One steel cover of an outdoor cabinet has no screws, so nothing earths it. This part must connect it to the earthed frame whenever it is shut, and press it down on its seat.

Datum (mm): the axis of an M5 tapped hole in the bare underside of a fixed steel tray. "Forward" is toward the cover.

- The cover carries a bare steel shelf, 19 wide, centred on the hole. It lies 28.5 below the tray and extends from 11.5 to 24.5 forward of the hole.
- The shelf rises into place from below, with the cover tilted by 5°, and leaves the same way.
- Press on the shelf with at least 7 N, again after years outdoors.
- No bare live part lies behind this cover, but the tenants' insulated 120/240 V cables do, each fed through a 200 A breaker that lets through up to 30 kA peak. If one chafes through, its fault current must find earth.
- 3,000 a year.

It has to be spring and conductor at once and must not rust, so I take phosphor bronze strip, 0.6 x 10 mm, tinned, from a progressive die.

The foot lies under the tray with a 5.5 mm hole. From its heel, 8 mm forward, a leg runs down to a knee, and a tip reaches 21 mm forward, over the shelf. The tip drops 2.5 mm below the knee, so the shelf meets its end and not the bend. The end corners are rounded to 4 mm.

The shape drawn is the seated one. In the die the heel is bent 8° further, which moves the free tip by 13 x sin 8° = 1.8 mm and gives about 9 N. The long leg keeps that force soft. At the heel the stress is 9 x 13 / 0.6 = 195 MPa, well inside what spring-temper bronze bears, so it should not relax.

If a cable chafes through to the cover, the clip alone can't be trusted to carry the fault until the breaker trips: here it misses the brief. 2 kA for one cycle at 60 Hz warms its 6 mm² of bronze by about 65 K, but half a cycle with a peak of 30 kA brings 56 times that heat and melts it. The tip's contact, under only 9 N, melts sooner still.

So the cover must also get an earth wire: 6 AWG copper with ring terminals, from a stud on bare steel inside the cover to another on the frame, with slack to lay the cover aside. The same half cycle warms its 13.3 mm² by about 135 K. The clip stays, to press the cover down, and must be renewed after any such fault.

CAD program (CadQuery, mm):

```python
"""Bond clip, drawn upside down: the hole's axis is x = y = 0, the tray's underside is z = 0, z points down and -x forward. Its tip earths the cover by the bare shelf, and presses it down on its seat."""

import cadquery as cq

CLEAR = {4: 4.5, 5: 5.5, 6: 6.6, 8: 9, 10: 10.5}
CLIP_T, CLIP_W, CLIP_R, CLIP_END_R, CLIP_PRESS = 0.6, 10, 2, 4, 0.2  # the lower cover's bond clip
CLIP_HEEL, CLIP_KNEE, CLIP_TIP, CLIP_RISE, CLIP_REACH = -8, -11.5, -21, 2.5, 28.5


def round_bends(strip, corners, radius):
    """Rounds the edges along y that pass through the given (x, z) corners."""
    edges = [strip.edges(cq.selectors.NearestToPointSelector((p.x, 0, p.y))).val() for p in corners]
    return strip.newObject(edges).fillet(radius)


def bent(*points, width, t, r):
    """Strip of bent sheet, centred on y: one face follows the (x, z) points, the metal lies to their left."""
    near = [cq.Vector(*p) for p in points]
    ways = [(b - a).normalized() for a, b in zip(near, near[1:])]
    lefts = [cq.Vector(-w.y, w.x) for w in ways]
    far = [p + (a + b) * (t / (1 + a.dot(b))) for p, a, b in zip(near, [lefts[0], *lefts], [*lefts, lefts[-1]])]
    inner, outer = [], []
    for k, (a, b) in enumerate(zip(ways, ways[1:]), 1):
        left_turn = a.cross(b).z > 0
        inner.append(far[k] if left_turn else near[k])
        outer.append(near[k] if left_turn else far[k])
    strip = cq.Workplane("XZ").polyline([*near, *reversed(far)]).close().extrude(width / 2, both=True)
    strip = round_bends(strip, inner, r)
    return round_bends(strip, outer, r + t)


def round_ends(strip, t, radius):
    """Rounds the corners at both ends of a bent strip."""
    return strip.edges().filter(lambda e: e.geomType() == "LINE" and abs(e.Length() - t) < 1e-4).fillet(radius)


reach = CLIP_REACH + CLIP_PRESS - CLIP_T
clip = bent(
    (CLIP_TIP, reach), (CLIP_KNEE, reach - CLIP_RISE), (CLIP_HEEL, 0), (CLIP_W / 2, 0),
    width=CLIP_W, t=CLIP_T, r=CLIP_R,
)
clip = round_ends(clip, CLIP_T, CLIP_END_R)
clip = clip.cut(cq.Workplane("XY").circle(CLEAR[5] / 2).extrude(CLIP_T))

result = clip
```
